A simulator seat stands on two crossbars. This note covers the rear one, which has support only in the middle.

It lies across a spine 60 mm wide, held by two vertical M8 bolts, 20 mm either side of the spine's centreline. The seat's underside must be 20 mm above the spine, level with the front bar. Seats bolt down with M8 at 188, 202 or 216 mm either side of the centreline. An upright eye plate sits on each end, and the inner faces of the two plates are 480 mm apart.

With a heavy rider leaning back while the platform accelerates upward, each side of the seat presses down with 700 N. Expect constant reversals in a dry room. We build 300 a year.

Everything depends on the overhang. From the spine's edge to the outermost seat bolt is 186 mm, so each side bends the bar with 700 N × 186 mm = 130 N m. That moment runs on through the middle, where the two spine bolts pierce the bar.

A 20 × 20 × 2 mm tube would see about 290 MPa at those holes. The height is fixed at 20 mm, so I fill the section. Solid 20 mm square bar keeps 11.5 × 20² / 6 = 767 mm³ beside an 8.5 mm hole, which gives 170 MPa. In S355 that is a factor of two against yield.

The reversals ask for more. As the load comes and goes, the stress beside the square bar's hole swings by up to 170 MPa, and EN 1993-1-9 allows a drilled bar only 66 MPa for endless swings. At full load a square bar is good for only about 2,000,000 × (90 / 170)³ = 300,000 swings. So I use S355 flat bar, 40 mm wide and still 20 mm high, with the holes on its centreline: 31.5 × 20² / 6 = 2100 mm³ brings the swing down to 62 MPa.

The bar is sawn to 480 mm to fit between the eye plates. Eight vertical 8.5 mm holes are drilled in a jig: two for the spine and three on each side for the seat widths.

CAD program (CadQuery, mm):

```python
"""Rear seat bar, along X from one end at x = 0. The spine's centreline is at x = 240 and its top at z = -10."""

import cadquery as cq

TUBE = 20
HOLE_M8 = 8.5
SPINE_BOLT = 20
SEAT_BAR_HOLES = (188, 202, 216)
REAR_BAR_L = 480
REAR_BAR_W = 40


def both(values):
    return [side * v for v in values for side in (-1, 1)]


REAR_BAR_HOLES = [(REAR_BAR_L / 2 + x, 0) for x in both([SPINE_BOLT, *SEAT_BAR_HOLES])]

# Solid and wide, since it carries the seat on two overhangs
result = (
    cq.Workplane("XY")
    .box(REAR_BAR_L, REAR_BAR_W, TUBE, centered=(False, True, True))
    .faces(">Z")
    .workplane(origin=(0, 0, 0))
    .pushPoints(REAR_BAR_HOLES)
    .hole(HOLE_M8)
)
```
